- Output shaft and last wheel of a servo: 0.129 N m, 12.9 N sideways at the horn, 30 N pushed inward.
- Datum: lower face of a 4 x 7 x 2.5 mm ball bearing, z toward the horn. Its inner ring is 4.75 mm outside; its outer ring is a slip fit in the case and can slide inward. A 4.1 mm lip follows to z 2.9.
- Horn from z 2.9 to 5.9: spline 3.9 mm, 28 teeth, M2 screw.
- Driven by a 10-tooth pinion, module 0.20, 20°, shift +0.5 module, 4.2 mm away, z -2.75 to -0.50.
- Stop plate, z -0.46 to 0: 240° window between radii 2.45 and 3.0 mm, its middle opposite the pinion; travel ±100°.
- A loose gear (the second gear), bore 1.4 mm with a 0.15 mm x 45° lead-in at the end toward the horn, turns on this shaft from z -4.55 to -2.59.
- Bush below: 1.4 mm bore, z -4.59 to -6.39, then a 118° cone and a 1.0 mm hole.
- Sensor slot, sprung, 0.59 mm wide, z -7.49 to -9.49; at mid-travel it lies square to the line from shaft to pinion.
- 10,000 yearly; no hob under module 0.3.

Everything from horn to sensor is one piece, so no joint can slip between them. It is injection moulded in stainless steel 420. The gate sits on the spline's end, where the M2 thread removes it. After hardening, journal, shank and tang are ground in one set-up.

The 3.9 mm spline passes through the 4 mm bearing, which is pressed onto a 4.004 mm journal against a 4.6 mm shoulder that touches only the inner ring.

The wheel has 42 - 10 = 32 teeth, 2.0 mm wide, for 129 / 3.2 = 40 N. A 40° lug on it, 5.8 mm across, runs in the 240° window and so stops at ±100°.

The shank is 1.386 mm, for 0.014 mm of play, with a 0.15 mm fillet at the wheel. Its 118° end lands in the bush's cone after 0.04 mm and takes the push. A 0.9 mm tang with flats 0.6 mm apart spreads the sensor's slot by 0.01 mm, so it turns without lash.

The model, in CadQuery:

```python
"""Output gear. Spline, journal, wheel and shank in one piece; the wheel's underside is at z = 0."""

import math
import cadquery as cq

HEIGHT = 21.45
LEAD_IN = 0.15
SMALL_CHAMFER = 0.1
HSS_POINT = 118
STAGES = [(0.12, 10, 40), (0.12, 11, 59), (0.15, 14, 42), (0.2, 10, 32)]
BACKLASH = [0.024, 0.024, 0.02, 0.016]  # takes up the sintered teeth's scatter; it comes off the wheels
FACES = [0.5, 0.6, 1.0, 2.0]
PRESSURE_ANGLE = 20
SHIFT = 0.5
WHEEL_DEPTHS = (1.1, 1.25)
BEARING_BORE = 4.0
BEARING_W = 2.5
LIP_T = 0.4
BEARING_Z = HEIGHT - LIP_T - BEARING_W
LUG_ANGLE = 40
LUG_D, LUG_H = 5.8, 0.5
ABUTMENT_H = 0.55
THRUST_H = 0.1
END_PLAY = 0.04
WHEEL_GAP = 0.2
OUTPUT_Z = BEARING_Z - ABUTMENT_H - FACES[3]
THIRD_Z = OUTPUT_Z - WHEEL_GAP - FACES[2]
SECOND_Z = THIRD_Z - WHEEL_GAP - FACES[1]
FIRST_Z = SECOND_Z - WHEEL_GAP - FACES[0]
DECK_Z = FIRST_Z - END_PLAY - THRUST_H
SHANK_BORE = 1.4
AXLE_PLAY = 0.014
SHANK_D, SHANK_FILLET = SHANK_BORE - AXLE_PLAY, LEAD_IN  # the fillet lies within the second gear's lead-in
SPLINE_D, SPLINE_ROOT_D, SPLINE_TEETH, SPLINE_OUT, SPLINE_CHAMFER = 3.9, 3.5, 28, 3.0, 0.15  # 28T horn spline
HORN_THREAD, HORN_PITCH, HORN_THREAD_L, HORN_DRILL_L = 2.0, 0.4, 3.0, 4.0  # M2 horn screw
JOURNAL_D, ABUTMENT_D = BEARING_BORE + 0.004, 4.6  # journal 4 k5
JOURNAL_FROM, JOURNAL_TO, OUTPUT_L = BEARING_Z - OUTPUT_Z, HEIGHT - OUTPUT_Z, HEIGHT + SPLINE_OUT - OUTPUT_Z
BUSH_L = 1.8
BUSH_HEAD_H = SECOND_Z - END_PLAY - DECK_Z  # the second gear runs on it
BUSH_BORE_L = 1.8
SHANK_L = OUTPUT_Z - (DECK_Z + BUSH_HEAD_H - BUSH_BORE_L + END_PLAY)
POT_H = 2.2
POT_Z = DECK_Z - BUSH_L - 0.1 - POT_H
TANG_D, TANG_T, TANG_L, TANG_END = 0.9, 0.6, POT_H + 0.3, OUTPUT_Z - POT_Z


def polar(r, angle):
    return r * math.cos(angle), r * math.sin(angle)


def tang_outline(d, thick):
    """A round with two flats."""
    return cq.Sketch().circle(d / 2).rect(thick, 2 * d, mode="i")


def sector_outline(d, angle):
    """A slice of a disc, about -X."""
    ends = [polar(d / 2, math.radians(180 + side * angle / 2)) for side in (-1, 1)]
    return (
        cq.Workplane()
        .moveTo(*ends[0])
        .lineTo(0, 0)
        .lineTo(*ends[1])
        .threePointArc((-d / 2, 0), ends[0])
        .close()
    )


def gear_outline(module, teeth, shift, depths, thinning, first_tooth):
    """Involute teeth; each root is one arc, tangent to both flanks. first_tooth is the angle at which one tooth points."""
    alpha, pitch_r, (addendum, dedendum) = math.radians(PRESSURE_ANGLE), module * teeth / 2, depths
    base_r, tip_r, root_r = pitch_r * math.cos(alpha), pitch_r + module * (addendum + shift), pitch_r - module * (dedendum - shift)
    thickness = module * (math.pi / 2 + 2 * shift * math.tan(alpha)) - thinning

    def half_angle(r):
        roll = math.acos(min(base_r / r, 1))
        return thickness / (2 * pitch_r) + math.tan(alpha) - alpha - math.tan(roll) + roll

    # The root's arc meets the flank at foot_r: on the straight part under the base circle, or else on the involute
    half_gap = math.pi / teeth - half_angle(base_r)
    round_r = root_r * math.sin(half_gap) / (1 - math.sin(half_gap))
    foot_r = (root_r + round_r) * math.cos(half_gap)
    if foot_r > base_r:
        for _ in range(10):
            roll = math.acos(base_r / (root_r + round_r))
            round_r = base_r * (half_gap + math.tan(roll) - roll)
        foot_r = math.hypot(base_r, base_r * math.tan(roll) - round_r)
    start_r = max(base_r, foot_r)
    radii = [start_r + (tip_r - start_r) * f for f in (0, 0.15, 0.4, 0.7, 1)]
    step, foot = 2 * math.pi / teeth, half_angle(start_r)
    outline = cq.Workplane().moveTo(*polar(foot_r, math.radians(first_tooth) - foot))
    for k in range(teeth):
        middle = math.radians(first_tooth) + k * step
        rising = [polar(r, middle - half_angle(r)) for r in radii]
        falling = [polar(r, middle + half_angle(r)) for r in reversed(radii)]
        if foot_r < start_r:
            outline = outline.lineTo(*rising[0])
        outline = (
            outline.spline(rising[1:], includeCurrent=True)
            .threePointArc(polar(tip_r, middle), falling[0])
            .spline(falling[1:], includeCurrent=True)
        )
        if foot_r < start_r:
            outline = outline.lineTo(*polar(foot_r, middle + foot))
        outline = outline.threePointArc(polar(root_r, middle + step / 2), polar(foot_r, middle + step - foot))
    return outline.close()


def wheel_outline(stage, mate):
    """A gap faces the mating pinion, which lies at the angle mate."""
    module, _, teeth = STAGES[stage]
    return gear_outline(module, teeth, -SHIFT, WHEEL_DEPTHS, BACKLASH[stage], mate + 180 / teeth)


def serrated_outline(root_d, tip_d, teeth):
    """Straight ridges round a shaft."""
    step = 2 * math.pi / teeth
    tooth = [(root_d, -0.42), (tip_d, -0.12), (tip_d, 0.12), (root_d, 0.42)]
    return cq.Workplane().polyline([polar(d / 2, (k + f) * step) for k in range(teeth) for d, f in tooth]).close()


def point_length(d, angle):
    return d / 2 / math.tan(math.radians(angle / 2))


def drilled(d, depth, angle):
    """A blind hole from z = 0 downward, with the drill's point."""
    return (
        cq.Workplane("XZ")
        .polyline([(0, 0), (0, -depth - point_length(d, angle)), (d / 2, -depth), (d / 2, 0)])
        .close()
        .revolve(360, (0, 0, 0), (0, 1, 0))
    )


grinding_stock = 0.0
tapped = True

core_hole = drilled(HORN_THREAD - HORN_PITCH, HORN_DRILL_L, HSS_POINT)
shank = drilled(SHANK_D + 2 * grinding_stock, SHANK_L, HSS_POINT)

# Spline, with a lead-in for the horn
r, c = SPLINE_D / 2, SPLINE_CHAMFER
lead_in = (
    cq.Workplane("XZ")
    .polyline([(r - 2 * c, OUTPUT_L + c), (r + c, OUTPUT_L - 2 * c), (r + c, OUTPUT_L + c)])
    .close()
    .revolve(360, (0, 0, 0), (0, 1, 0))
)
spline = (
    serrated_outline(SPLINE_ROOT_D, SPLINE_D, SPLINE_TEETH)
    .extrude(SPLINE_OUT)
    .translate((0, 0, JOURNAL_TO))
    .cut(lead_in)
)

# Wheel, stop lug, abutment for the inner ring and journal
gear = (
    wheel_outline(3, 0)
    .extrude(FACES[3])
    .union(sector_outline(LUG_D, LUG_ANGLE).extrude(FACES[3] + LUG_H))
    .union(cq.Workplane().circle(ABUTMENT_D / 2).extrude(JOURNAL_FROM))
    .union(cq.Workplane().circle(JOURNAL_D / 2 + grinding_stock).extrude(JOURNAL_TO))
    .union(spline)
)

# Shank, which carries the second gear; its conical end leads it into the bush and takes the thrust there
shank_root = cq.selectors.BoxSelector(
    (-SHANK_D, -SHANK_D, -SHANK_FILLET), (SHANK_D, SHANK_D, SHANK_FILLET), boundingbox=True
)
gear = gear.union(shank).edges(shank_root).fillet(SHANK_FILLET)

# Neck, and the tang that turns the potentiometer
neck = cq.Workplane().circle(TANG_D / 2).extrude(-(TANG_END - TANG_L))
tang = (
    cq.Workplane(origin=(0, 0, -TANG_END))
    .placeSketch(tang_outline(TANG_D, TANG_T + grinding_stock))
    .extrude(TANG_L)
)
gear = gear.union(neck).union(tang).faces("<Z").edges().chamfer(SMALL_CHAMFER)

if tapped:
    thread = cq.Workplane(origin=(0, 0, OUTPUT_L)).circle(HORN_THREAD / 2).extrude(-HORN_THREAD_L)
    gear = gear.cut(core_hole.translate((0, 0, OUTPUT_L))).cut(thread)

result = gear
```
